- It ends the upper section of a satellite's pressure hull and bolts to the lower section.
- Measured from the joint face upward, the hull wall starts at 202 mm. It is 1110 mm outside and 2.28 mm thick.
- The lower ring is 1180 mm across. It carries two O-rings, at radii of 547 and 558 mm.
- It also has 48 M8 threads at a radius of 574 mm, at 3.75° and every 7.5° from there, and two 10 mm pins at 7.5° and 172.5°.
- Bolts are driven from outside and from above.
- Load: nitrogen at up to 1.2 bar inside, vacuum outside.
- Four are needed each year.

The seals sit in the lower ring, so this face stays plain and must above all be flat. It is cut after the ring is welded to its hull section, and the holes follow in the same state.

Gas lifts the section with 0.12 × π × 558² = 117 kN, or 2.4 kN a bolt. The wall stands inside the bolts, so the joint tilts on its outer edge: 2.4 × 37 / 16 = 5.6 kN. An 18 mm flange with M8 bolts takes that.

The section is extruded in 6061-T6 and rolled. It combines the flange with a 6 mm web that rises the whole 202 mm to the wall. A separate flange and band would need another gas-tight weld all round. The web's outside lies 11.5 mm from the bolt heads, which leaves room for a key. The flange also reaches inward to a radius of 540 mm, so the inner seal has metal on both sides.

The part in build123d (millimetres):

```python
"""Upper mid ring."""

from build123d import *

X = Vector(1, 0, 0)
Z = Vector(0, 0, 1)
CUT = Mode.SUBTRACT
ON_FLOOR = (Align.CENTER, Align.CENTER, Align.MIN)
CLEARANCE = {3: 3.4, 4: 4.5, 5: 5.5, 6: 6.6, 8: 9}
TIGHT = 0.02  # holes are reamed so much under a dowel that is pressed in, and over one that slides
SEAL_WIDTH = 5.4
SEAL_DEPTH = 3.1
UPPER_MID_RING = [(540, 0), (590, 0), (590, 18), (556, 18), (556, 202), (550, 202), (550, 15), (540, 10)]
MID_BOLTS = (574, 48, 3.75)
MID_DOWELS = (7.5, 172.5)


def way(azimuth):
    return X.rotate(Axis.Z, azimuth)


def ring_of(radius, count, start=0.0):
    return [way(start + 360 * k / count) * radius for k in range(count)]


def frame(origin, z_dir, x_dir=None):
    return Plane(origin=origin, x_dir=x_dir, z_dir=z_dir).location


def broken(points):
    """The outline with its chamfers cut."""
    out = []
    for before, here, after in zip([points[-1], *points], points, [*points[1:], points[0]]):
        corner = Vector(here[:2])
        out += [corner + (Vector(p[:2]) - corner).normalized() * here[2] for p in (before, after)] if len(here) > 2 else [corner]
    return [(p.X, p.Y) for p in out]


def section_of(points, plane=Plane.XZ):
    with BuildSketch(plane) as sketch:
        with BuildLine():
            Polyline(*broken(points), close=True)
        make_face()
    return sketch.sketch


def holes(d, spots, depth, into=-Z):
    with Locations(*(frame(spot, into) for spot in spots)):
        Cylinder(d / 2, depth, align=ON_FLOOR, mode=CUT)


def seal_groove(radius, z=0.0):
    """In a face at the height z."""
    revolve(section_of([(radius + a * SEAL_WIDTH / 2, z + b * SEAL_DEPTH) for a, b in ((-1, -1), (1, -1), (1, 1), (-1, 1))]), Axis.Z, mode=CUT)


outline = UPPER_MID_RING
toward = Z
bolts = MID_BOLTS
bolt_hole = CLEARANCE[8]
dowels = MID_DOWELS
seals = ()

with BuildPart() as part:
    revolve(section_of(outline), Axis.Z)
    for radius in seals:
        seal_groove(radius)
    holes(bolt_hole, ring_of(*bolts), 30, toward)
    holes(10 + TIGHT * toward.Z, [way(at) * bolts[0] for at in dowels], 30, toward)

result = part.part
```
